Design the inlet valve for our 12-litre, six-cylinder generator diesel: one per cylinder, 240 a year.

Heights are from the cylinder head's lower face, along the valve's axis.

- **Seat:** a 45° cone, from 50 mm diameter at 3 mm to 38 mm at 9 mm. When shut, the valve must not stand below the head's face.
- **Guide:** 11 mm bore, from 98 to 156 mm.
- **Collets:** two halves round the stem, from 179 to 189 mm. Their inner bead has a 9 mm bore, is 3.8 mm high and pushes upward at 188 mm.
- **Rocker:** its pad stands at 195 mm when the valve is shut. Leave 0.3 mm of clearance.

The valve opens 9.5 mm, 750 times a minute. The spring pulls with about 330 N shut and 640 N open. Firing pressure is 130 bar. Fresh air cools the head between firings.

A wide head on a thin stem calls for a forging: turned from 48 mm bar, over 90% of the steel would become chips. Stainless 420 hardens right through, to 48 HRC here, so seat face, stem and tip all resist wear. It also stands the moderate heat on the inlet side.

The head is 48 mm across, and its flat face lies 1 mm inside the cylinder head. Above a 3 mm rim, the 45° face narrows to 42 mm. Firing presses 13 × π × 24² = 23.5 kN onto 424 mm² of projected contact, or 55 MPa. A 10 mm radius leads from the head's back into the stem.

The stem is 10.92 mm, which leaves 0.08 mm in the guide. Its tip ends at 194.7 mm for the rocker's clearance.

The collets' groove is 4 mm wide, from 184 to 188 mm, and 9 mm in diameter at its floor. The spring's 640 N puts only 10 MPa on that neck.

The model, in build123d:

```python
"""Inlet valve."""

from math import acos, sin, tan
from build123d import *

X, Y, Z = Vector(1, 0, 0), Vector(0, 1, 0), Vector(0, 0, 1)
ADD = Mode.ADD
CUT = Mode.SUBTRACT
PLAY = 0.08
VALVE_L = 194.7
STEM_D = 11
VALVE_D = 48
RETAINER_Z = 182
FLOOR = Location()


def rounded(points, radii, closed):
    """A wire through the points, with its corners rounded."""
    points, edges, marks = [Vector(*p) for p in points], [], []
    for k, (p, r) in enumerate(zip(points, radii)):
        if not r or not closed and k in (0, len(points) - 1):
            marks.append((p, None, p))
            continue
        a, b = (points[k - 1] - p).normalized(), (points[(k + 1) % len(points)] - p).normalized()
        half = acos(a.dot(b)) / 2
        marks.append((p + a * (r / tan(half)), p + (a + b).normalized() * (r / sin(half) - r), p + b * (r / tan(half))))
    for k, (start, middle, end) in enumerate(marks):
        if middle is not None:
            edges.append(Edge.make_three_point_arc(start, middle, end))
        following = marks[(k + 1) % len(marks)][0]
        if (closed or k < len(marks) - 1) and (following - end).length > 1e-6:
            edges.append(Edge.make_line(end, following))
    return Wire(edges)


def outline(points):
    return Face(rounded([p[:2] for p in points], [p[2] if len(p) > 2 else 0 for p in points], True))


def station(axis, at):
    return {"X": Plane.YZ.offset(at), "Y": Plane.XZ.offset(-at), "Z": Plane.XY.offset(at)}[axis]


def prism(axis, span, *sections, mode=ADD):
    """Outlines or faces, extruded along an axis."""
    faces = [station(axis, span[0]) * (s if isinstance(s, Face) else outline(s)) for s in sections]
    extrude(faces, span[1] - span[0], dir={"X": X, "Y": Y, "Z": Z}[axis], mode=mode)


def disc(d, at=(0, 0), bore=0):
    return Pos(*at) * Face(Wire.make_circle(d / 2), [Wire.make_circle(bore / 2)] if bore else [])


def boss(axis, span, d, *centres, bore=0, mode=ADD):
    """Cylinders or tubes along an axis."""
    prism(axis, span, *[disc(d, c, bore) for c in centres or [(0, 0)]], mode=mode)


def turned(axis, profile, at=(0, 0, 0), mode=ADD, place=FLOOR):
    """A profile of (along, radius), revolved about an axis through a point."""
    along, out = {"X": (X, -Z), "Y": (Y, -Z), "Z": (Z, Y)}[axis]
    revolve(place * (Plane(at, along, along.cross(out)) * outline(profile)), Axis(at, along).located(place), mode=mode)


COLLET_NECK_D = STEM_D - 2
COLLET_GROOVE = (RETAINER_Z + 2, RETAINER_Z + 6)


def valve_tulip(d, stem):
    """From the rim over the seat of 45 degrees into the stem."""
    return [(4, d / 2), (7, d / 2 - 3), (12, stem, 10)]


d = VALVE_D

stem = (STEM_D - PLAY) / 2
with BuildPart() as p:
    turned("Z", [(1, 0), (1, d / 2), *valve_tulip(d, stem), (VALVE_L - 0.5, stem), (VALVE_L, stem - 0.5), (VALVE_L, 0)])
    boss("Z", COLLET_GROOVE, STEM_D + 1, bore=COLLET_NECK_D, mode=CUT)

result = p.part
```
